Design the sliding latch that keeps the battery hatch shut. One gloved finger must release it and pull the hatch open; pushing the hatch shut must latch it.

Heights are from the lower edge of the body's catch, depths from the plane that the latch slides on, positive into the bay.

- Catch: 18 mm wide; holding face at depth −0.25; lead-in at 32 degrees to the level; roof at height +2.5.
- Channel: 15.3 mm wide, 2.6 mm deep, floor at −28.2, open into the bay above −4.6.
- Hatch: outer face at depth −7.1, with a slot 10.6 mm wide from height −18 to −12.
- Spring: 4 mm across, centred at depth −2.7, standing on the channel's floor, 13.2 mm long when latched. It pushes up with 3.2 N, and 5.2 N after 3 mm of travel.

Outdoor dust and rain; 1,000 a year.

The latch slides dry in a plastic channel, so I choose acetal: low friction, springy and unaffected by water. It is injection moulded and parted through its plane of symmetry, with 0.55 degrees of draft to each side.

The slider is 14.8 mm wide and 2.4 mm thick, which leaves play in the channel for dust. Its tip stands 2.2 mm above the catch's lower edge; 3 mm of travel therefore frees it with 0.8 mm to spare, and 0.5 mm remains under its foot.

The head is 4.2 mm deep. Its ramp has the catch's 32 degrees, so the two faces slide flat on each other as the hatch closes, and the upright rear face then holds.

A tab 10 mm wide and 3 mm thick passes through the slot and stands 7 mm proud of the hatch. Its end turns up by 1.8 mm: one finger presses the tab down and pulls behind the hook. The spring pushes on the tab's underside, at height −15.

CAD program (FreeCAD, mm):

```python
"""Latch. y points into the bay and z up; z is the brief's height, and the plane of depth 0 lies at y = -151.4."""

import math
import FreeCAD as App
import Part
from FreeCAD import Vector

BAY_ROOF = 2.5
LATCH_RAMP = 32
HATCH_FACE = -158.5
LATCH_Y, LATCH_THICK, LATCH_HEAD, LATCH_HALF, LATCH_TRAVEL = -151.4, 2.4, 4.2, 7.4, 3
POST_HALF, POST_TOP, POST_THICK, POST_PROUD, POST_HOOK = 5, -12, 3, 7, 1.8  # the latch's hooked finger tab
CASE_LOW = -30
CASE_TOP = -1.5
CASE_WALL = 1.8


def inset(points, by):
    """The polygon with each side moved inward."""
    sides = []
    for a, b in zip(points, [*points[1:], points[0]]):
        n = Vector(a[1] - b[1], b[0] - a[0], 0).normalize()
        sides.append((n.x, n.y, n.x * a[0] + n.y * a[1] + by))
    return [((c * e - b * f) / (a * e - b * d), (a * f - c * d) / (a * e - b * d)) for (a, b, c), (d, e, f) in zip([sides[-1], *sides], sides)]


def contour(points, x):
    """A closed wire through the (y, z) points at x."""
    return Part.makePolygon([Vector(x, y, z) for y, z in [*points, points[0]]])


def drafted(points, low, high, draft):
    """A prism from low to high that narrows toward high."""
    narrowed = inset(points, abs(high - low) * math.tan(math.radians(draft)))
    return Part.makeLoft([contour(points, low), contour(narrowed, high)], True, True)


tip, low, end = BAY_ROOF - 0.3, CASE_LOW + CASE_WALL + LATCH_TRAVEL + 0.5, HATCH_FACE - POST_PROUD
foot = tip - (LATCH_HEAD - 0.5) * math.tan(math.radians(LATCH_RAMP))
slider = [(LATCH_Y, low), (LATCH_Y + LATCH_THICK, low), (LATCH_Y + LATCH_THICK, CASE_TOP + 0.3), (LATCH_Y + LATCH_HEAD, CASE_TOP + 0.3), (LATCH_Y + LATCH_HEAD, foot), (LATCH_Y + 0.5, tip), (LATCH_Y, tip)]
tab = [(end + 1, POST_TOP - POST_THICK), (LATCH_Y + 1, POST_TOP - POST_THICK), (LATCH_Y + 1, POST_TOP), (end + 2.2, POST_TOP), (end + 1.4, POST_TOP + POST_HOOK), (end, POST_TOP + POST_HOOK), (end, POST_TOP - POST_THICK + 1)]
halves = []
for outline, half in ((slider, LATCH_HALF), (tab, POST_HALF)):
    halves += [drafted(outline, 0, side * half, 0.55) for side in (-1, 1)]

result = halves[0].multiFuse(halves[1:])
Part.show(result)
```
